This part holds the 30 mm front lens of a hand telescope in its cell, and has to come out with a simple tool for cleaning. Measured inwards from the cell's front face, an M31 × 0.35 thread runs 4.4 mm deep, and the lens's convex face, of 153 mm radius, lies 3.8 mm deep at a diameter of 28 mm, which is also the clear opening that must stay free. A push-on cap closes flat against the cell's front face, so nothing may stand proud of it; the lens weighs about 12 g, must not rattle outdoors, and 1,500 telescopes a year use one each.

The lens is light, so the ring only has to press evenly, stay out of the light and not work loose. I turn it from C360 brass with an M31 × 0.35 thread outside and a 28 mm bore. The sharp inner edge of the bore touches the convex glass on a full circle.

At 3 mm high it has about seven turns of thread. It ends 0.8 mm below the cell's front face, clear of the cap.

Two slots, 1.5 mm wide and 0.8 mm deep, lie opposite each other in the front face for a lens spanner. They leave 2.2 mm of ring beneath them. Tightened only lightly, the ring could shake loose and let the lens rattle, so a spot of shellac locks its thread; the spanner breaks the shellac when the lens has to come out. Both outer edges have a 0.2 mm chamfer, which also starts the thread. The ring is blackened, because it faces the incoming light.

CAD program (OpenSCAD, mm):

```openscad
// Objective ring. Its slotted front face is on z = 0, 0.8 mm inside the cell's front face; z points inwards, to the lens.

$fn = 96;

BREAK = 0.2;
APERTURE = 28;
RING_D = 31;
RING_H = 3;
RING_SLOT_W = 1.5;
RING_SLOT_H = 0.8;

module ring() {
    difference() {
        rotate_extrude()
            polygon([
                [APERTURE / 2, 0],
                [RING_D / 2 - BREAK, 0],
                [RING_D / 2, BREAK],
                [RING_D / 2, RING_H - BREAK],
                [RING_D / 2 - BREAK, RING_H],
                [APERTURE / 2, RING_H]
            ]);
        cube([RING_SLOT_W, 2 * RING_D, 2 * RING_SLOT_H], center = true);  // for a lens spanner
    }
}

ring();
```
